Hot refrigerant in a small air-cooled condenser runs across a stack of 45 fins, turns and comes back. One part makes that double pass; ten go in each condenser, 4000 a year.

Measured from the open mouths:
- The near tube plate's outer face is at 12 mm, the far plate's at 142 mm.
- Plates and aluminium fin collars have 9.5 mm holes, with 25 mm between the two passes.
- The part enters from the far side, through all the collars, and must end in tight contact with them to pass heat.
- Each mouth takes an 8 mm copper tube, 6 mm deep, with 0.05 mm gap all round for brazing.
- The cabinet wall is 39 mm beyond the far plate.
- Pressure: 15 bar running, 25 bar at most, with propane.

Copper carries heat well and brazes to the connecting tubes. A tight fit in 45 fins cannot be pushed in, so the part starts smaller: annealed tube, 9 × 0.75 mm, bent over a mandrel. It slides through the holes, asked for at 9.4 mm, with 0.4 mm play. A mandrel pushed into the legs then expands them to 9.5 mm, with a 0.7 mm wall.

In the brief's 9.5 mm holes, a 9.5 mm tube has no interference, and the copper springs back slightly, so the fins would sit loose. Expanding the legs to 9.6 mm instead would double the brazing gap in their mouths to about 0.1 mm. So the fins' designer is asked for 9.4 mm holes in the collars, and the tube plates' designer for the same in both plates: only the plates hold the tubes and fins in place, and a loose tube would chafe on their steel edges. The expanded legs then have 9.5 − 9.4 = 0.1 mm of interference in every hole.

That leaves an 8.1 mm bore, which is also the brazing socket for an 8 mm tube, so no separate fitting is needed.

The bend's centreline radius is 12.5 mm, half the distance between passes. The legs are straight for 147 mm. Full size ends at 144 mm, 2 mm past the far plate, and tapers to 9 mm over the next 2 mm. The bend ends 22 mm beyond that plate, well short of the wall.

At 25 bar the hoop stress is 2.5 × 8.1 / (2 × 0.7) = 14.5 MPa.

The model, in FreeCAD:

```python
"""Hairpin. It is laced with 0.4 of play; a mandrel then expands its legs into the fins and tube plates."""

import FreeCAD as App
import Part
from FreeCAD import Vector

TUBE_D = 9.5  # expanded; 0.1 over the 9.4 holes asked for in collars and plates
TUBE_WALL = 0.7
TUBE_PITCH = 25
LACED_D, LACED_WALL = 9, 0.75  # a hairpin before it is expanded
CASING_X = 65
MOUTH_X = CASING_X + 12
HAIRPIN_LEG = MOUTH_X + CASING_X + 5


def turned(outline):
    """A body of revolution about z from (radius, z) corners."""
    points = [Vector(x, 0, z) for x, z in outline]
    profile = Part.Face(Part.makePolygon(points + points[:1]))
    return profile.revolve(Vector(0, 0, 0), Vector(0, 0, 1), 360)


def u_tube(d, wall, leg):
    """Open ends on z = 0 at x = 0 and one tube pitch; the bend lies toward +z."""
    outer = Part.Face(Part.Wire(Part.makeCircle(d / 2)))
    inner = Part.Face(Part.Wire(Part.makeCircle(d / 2 - wall)))
    ring = outer.cut(inner).Faces[0]
    leg_1 = ring.extrude(Vector(0, 0, leg))
    leg_2 = leg_1.translated(Vector(TUBE_PITCH, 0, 0))
    bend = ring.translated(Vector(0, 0, leg)).revolve(Vector(TUBE_PITCH / 2, 0, leg), Vector(0, 1, 0), 180)
    return leg_1.multiFuse([bend, leg_2])


r, small, end = TUBE_D / 2, LACED_D / 2, HAIRPIN_LEG - 1
hairpin = u_tube(LACED_D, LACED_WALL, HAIRPIN_LEG - end).translated(Vector(0, 0, end))
leg = turned([(r - TUBE_WALL, 0), (r, 0), (r, end - 2), (small, end), (small - LACED_WALL, end), (r - TUBE_WALL, end - 2)])
hairpin = hairpin.multiFuse([leg, leg.translated(Vector(TUBE_PITCH, 0, 0))]).removeSplitter()

result = hairpin
Part.show(result)
```
